- Closes the service opening in a robot's hollow arm and carries the cable conduit that runs inside.
- Datum: centre of the opening, on the arm's outer face. The opening is 136 x 56 mm and lies in a recess of 170 x 90 mm, 2 mm deep, with 17 mm corners.
- The recess has six M4 threads, at 0 and ±72 mm lengthwise and ±36 mm across.
- Two conduit saddles hang on the inside at ±38 mm lengthwise. Each has two M4 threads at ±20 mm across.
- The harness pulls on them with up to 100 N as the arm moves.
- Another link passes 5 mm from the arm's face, so nothing may stand out by more than 3 mm.
- Welding dust and spatter; the mass travels with the arm.
- Yearly need: 300.

A flat plate fills the recess: 168 x 88 x 2 mm, with 16 mm corners. It leaves 1 mm all round and lies flush with the arm. Low button heads then stand out by 2.2 mm, and the passing link clears them by 2.8.

I take 5052 aluminium sheet, which is light and laser-cuts in one operation with all ten 4.5 mm holes. Six are for the arm and four for the saddles. There are no bends. The plate overlaps the opening by 16 mm on every side, enough for the screws to stand on solid metal.

The saddles hang between screws 72 mm apart. If the plate is taken as a simple strip 76 mm wide, 100 N bends it with 1.8 N m. That is 36 MPa, with about 0.2 mm of give. Because the saddles are on the cover, their screws can be reached from outside. The conduit runs on under the arm's wall at both ends of the opening, so it can't come out with the cover. For service all ten screws are taken out, the plate lifts off alone, and the conduit is reached through the opening.

The part in build123d (millimetres):

```python
"""Arm cover, drawn where it sits on the arm: the brief's datum is at (300, -123, 94), with x lengthwise, z across and y out of the arm."""

import math
from build123d import *

def grid(us, vs):
    return [(u, v) for u in us for v in vs]


def oblong(u0, u1, v0, v1, r=0):
    """An outline is a list of corners (u, v, radius), anticlockwise."""
    return [(u0, v0, r), (u1, v0, r), (u1, v1, r), (u0, v1, r)]


CLEAR = {3: 3.4, 4: 4.5, 5: 5.5, 6: 6.6, 8: 9, 10: 11, 12: 13.5, 16: 18}
ARM_INNER = -123
ARM_COVER, ARM_COVER_Y = oblong(216, 384, 50, 138, 16), -125
ARM_COVER_SCREWS = grid((228, 300, 372), (58, 130))
SADDLES = grid((262, 338), (94,))
SADDLE_HOLES = grid((0,), (-20, 20))
SADDLE_SCREWS = [(x, z + v) for x, z in SADDLES for _, v in SADDLE_HOLES]
WAY = {"X": Vector(1, 0, 0), "Y": Vector(0, 1, 0), "Z": Vector(0, 0, 1)}


def across(axis, level, at=(0, 0)):
    plane = {"X": Plane.YZ, "Y": Plane.XZ, "Z": Plane.XY}[axis]
    return Plane(plane.from_local_coords(tuple(at)) + WAY[axis] * level, plane.x_dir, plane.z_dir)


def corners(outline):
    """Where each corner's radius begins, has its middle and ends; a sharp corner is one point."""
    for before, here, after in zip(outline[-1:] + outline[:-1], outline, outline[1:] + outline[:1]):
        p, r = Vector(*here[:2]), here[2] if len(here) > 2 else 0
        a, b = (Vector(*before[:2]) - p).normalized(), (Vector(*after[:2]) - p).normalized()
        half = math.acos(max(-1, a.dot(b))) / 2
        yield (p + a * (r / math.tan(half)), p + (a + b).normalized() * (r / math.sin(half) - r), p + b * (r / math.tan(half))) if r else (p,)


def sketch(outline):
    bends, edges = list(corners(outline)), []
    for here, after in zip(bends, bends[1:] + bends[:1]):
        if len(here) == 3:
            edges.append(Edge.make_three_point_arc(*here))
        if (after[0] - here[-1]).length > 1e-6:
            edges.append(Edge.make_line(here[-1], after[0]))
    return Face(Wire(edges))


def prism(axis, outline, start, end, draft=0, edge=0):
    """An outline extruded along an axis; it narrows by the draft, and its far edge is rounded."""
    out = WAY[axis] * math.copysign(1, end - start)
    face = across(axis, start) * sketch(outline)
    with BuildPart() as body:
        extrude(face if face.normal_at().dot(out) > 0 else across(axis, start) * sketch(outline[::-1]), abs(end - start), dir=out, taper=draft)
        if edge:
            fillet(body.faces().sort_by(Axis((0, 0, 0), out))[-1].edges(), edge)
    return body.part


def turned(axis, profile, at=(0, 0)):
    """A profile of (radius, level, corner radius) revolved about an axis."""
    plane = across(axis, 0, at)
    with BuildPart() as body:
        revolve(Plane(plane.origin, plane.y_dir, plane.y_dir.cross(WAY[axis])) * sketch(profile), Axis(plane.origin, WAY[axis]))
    return body.part


def rod(axis, d, start, end, at=(0, 0), bore=0):
    return turned(axis, [(bore / 2, start), (d / 2, start), (d / 2, end), (bore / 2, end)], at)


def hollow(*rooms):
    for room in rooms:
        add(room, mode=Mode.SUBTRACT, clean=False)


def pierce(axis, points, d, start, end):
    hollow([rod(axis, d, start, end, p) for p in points])


with BuildPart() as cover:
    add(prism("Y", ARM_COVER, ARM_COVER_Y, ARM_INNER))
    pierce("Y", ARM_COVER_SCREWS + SADDLE_SCREWS, CLEAR[4], ARM_COVER_Y, ARM_INNER)

result = cover.part
```
